A boarding porch has a gate in its rear guard, and one post is needed on the latch side. The gate leaves an opening 660 mm wide, opens inward over the porch, and shuts against the post's front face, which it overlaps by 30 mm. From the opening's edge, the latch's keeper covers 38 to 116 mm of that face; its two M6 threads lie at 100 mm, 936 and 976 mm above the porch plate, and open toward the post. Guard rails at 585 and 1,085 mm and a 100 mm toe board meet the post's outer side. EN ISO 14122-3 asks for a guard 1,100 mm high that stands a push of 300 N per metre; this post's share is about 0.2 kN at the top.

The front face has to take the gate's lap, a gap and the keeper: 30 + 8 + 78 = 116 mm. A 6063-T6 box section of 120 by 50 by 4, with its wide side to the gate, holds them all. It is sawn to 1,100 mm and welded to the porch plate.

The push bends it about its thin direction: 0.2 kN × 1,100 mm / 22,300 mm³ = 10 MPa, so the face sets the size and not the load.

The keeper is screwed on from behind. Each screw's head passes an 11.5 mm hole in the rear wall and bears on the inside of the front wall, through a 6.6 mm hole. Screws that clamped both walls would squeeze the box, and short ones keep their heads out of the way behind the guard. The four holes are drilled in a jig.

The part in CadQuery (millimetres):

```python
"""Gate latch post.

The solid's origin is the middle of its foot, on the porch plate. x points to the rear, y away from the gate's opening and z up; the opening's edge lies at y = -60."""

import cadquery as cq

SIDES = (1, -1)
CLEAR = {3: 3.2, 4: 4.5, 5: 5.5, 6: 6.6, 8: 9, 10: 11, 12: 13.5, 14: 16, 16: 17.5, 20: 22, 24: 26}
CAP_HEAD = {3: (5.5, 2.5), 4: (7, 3), 5: (8.5, 4), 6: (10, 5), 8: (13, 6), 10: (16, 8), 12: (18, 10), 14: (21, 12), 16: (24, 14), 20: (30, 17)}  # ISO 4762: head, key
UNIT_SCREWS = 40


def pair(x, y, pitch=UNIT_SCREWS):
    return [(x, y + end * pitch / 2) for end in SIDES]


def extruded(w, h, wall, length):
    """An aluminium box section."""
    return (
        cq.Workplane("XY")
        .rect(w, h)
        .extrude(length)
        .edges("|Z")
        .fillet(1)
        .cut(cq.Workplane("XY").rect(w - 2 * wall, h - 2 * wall).extrude(length))
    )


def sunk(body, at, d, w, wall):
    """A screw's way into a box section, along its w: its head passes the near wall and bears on the far one."""
    return (
        body.copyWorkplane(cq.Workplane("YZ", origin=(w / 2, 0, 0)))
        .pushPoints(at)
        .cboreHole(CLEAR[d], CAP_HEAD[d][0] + 1.5, wall + 2)
    )


DECK = 470
SILL_W, SILL_H, SILL_WALL = 50, 120, 4
BAR_50 = 50
FLOOR_T = 4
PORCH_TOP = DECK + BAR_50 + FLOOR_T
DOORWAY = (660, 1700)
DOOR_LAP = 30
LEAF_X = DOORWAY[0] / 2 + DOOR_LAP
HINGE_SCREWS = (55, 50)
HINGE_X = LEAF_X + 15
DOOR_POST_X = HINGE_X + HINGE_SCREWS[0]

GUARD_TOP = PORCH_TOP + 1100
KEEPER_Z = 1480
GUARD_X = (DOORWAY[0] + SILL_H) / 2

bar = extruded(SILL_W, SILL_H, SILL_WALL, GUARD_TOP - PORCH_TOP)
result = sunk(bar, pair(DOOR_POST_X - GUARD_X, KEEPER_Z - PORCH_TOP), 6, SILL_W, SILL_WALL)
```
